Please design the conductor between a battery breaker and the contactor behind it. It carries 80 A DC continuously in still indoor air; one a unit, 4,000 a year.

Datum: centre of the breaker's M5 stud, at the face on which the conductor seats; y runs back along the stud, z up. The contactor's terminal is an M5 tapped bush with its top face horizontal, at y 74, z −14, in line with the stud in x. A ring lug shares the screw there. The stud takes an 11 mm spring washer and a nut.

Room: the lid's underside is 13 mm above the stud. At the contactor end a shunt at the same height begins 17 mm to the right of the line between the two terminals. The two bought parts can each sit a few tenths of a millimetre out of place. Joints must stay low in resistance for years.

The two seats are at right angles, so an angle bent once from flat copper joins them directly, without crimps.

A strip of 18 × 2 mm has 36 mm². At the bolt holes 24 mm² remains, or 80 / 24 = 3.3 A/mm². Over the 86 mm path the resistance is 0.0175 × 0.086 / 36 = 42 µΩ, so it loses 0.27 W. Half the width is 9 mm, which leaves 8 to the shunt.

Holes are Ø6 for M5 and take up half a millimetre of error in any direction. The upright leg ends 8 mm above the stud, under the lid and beyond the washer. The bend has an inside radius of 2 mm and starts 7 mm below the edge of the stud's hole, so the washer lies flat.

The blank is laser-cut, bent and tinned all over, which keeps both joints from oxidising.

The part in CadQuery (millimetres):

```python
"""Contactor link, placed as in the whole unit: the brief's datum lies at x -114.5, y 38, z 72."""

import cadquery as cq

BIG_AT = [(-136.5, 72), (-72, 72), (-72, 52.4)]
BIG_STUDS = 44
STUD_Y = 38
BAR_T = 2
BAR_W = 18
BAR_HOLE = 6
SHUNT_Y = 112
SHUNT_Z = 58
FEED_X = BIG_AT[0][0] + BIG_STUDS / 2


def bent(x, y, z, length, height, width, t):
    """Angle of sheet with its outer corner at y, z, with an inside radius of one thickness."""
    return (
        cq.Workplane("YZ", origin=(x - width / 2, 0, 0))
        .moveTo(y, z)
        .lineTo(y + length, z)
        .lineTo(y + length, z + t)
        .lineTo(y + t, z + t)
        .lineTo(y + t, z + height)
        .lineTo(y, z + height)
        .close()
        .extrude(width)
        .edges(cq.selectors.NearestToPointSelector((x, y + t, z + t)))
        .fillet(t)
        .edges("|X and <Y and <Z")
        .fillet(2 * t)
    )


stud_side = 1
x = FEED_X
y = SHUNT_Y
z = SHUNT_Z
width = BAR_W

t = BAR_T
stud_x = BIG_AT[0][0] + stud_side * BIG_STUDS / 2
stud_z = BIG_AT[0][1]

stud_hole = cq.Workplane("XZ", origin=(stud_x, STUD_Y, stud_z)).circle(BAR_HOLE / 2).extrude(-t)
shunt_hole = cq.Workplane("XY", origin=(x, y, z)).circle(BAR_HOLE / 2).extrude(t)

angle = (
    bent(x, STUD_Y, z, y + 8 - STUD_Y, stud_z + 8 - z, width, t)
    .cut(stud_hole)
    .cut(shunt_hole)
)

result = angle
```
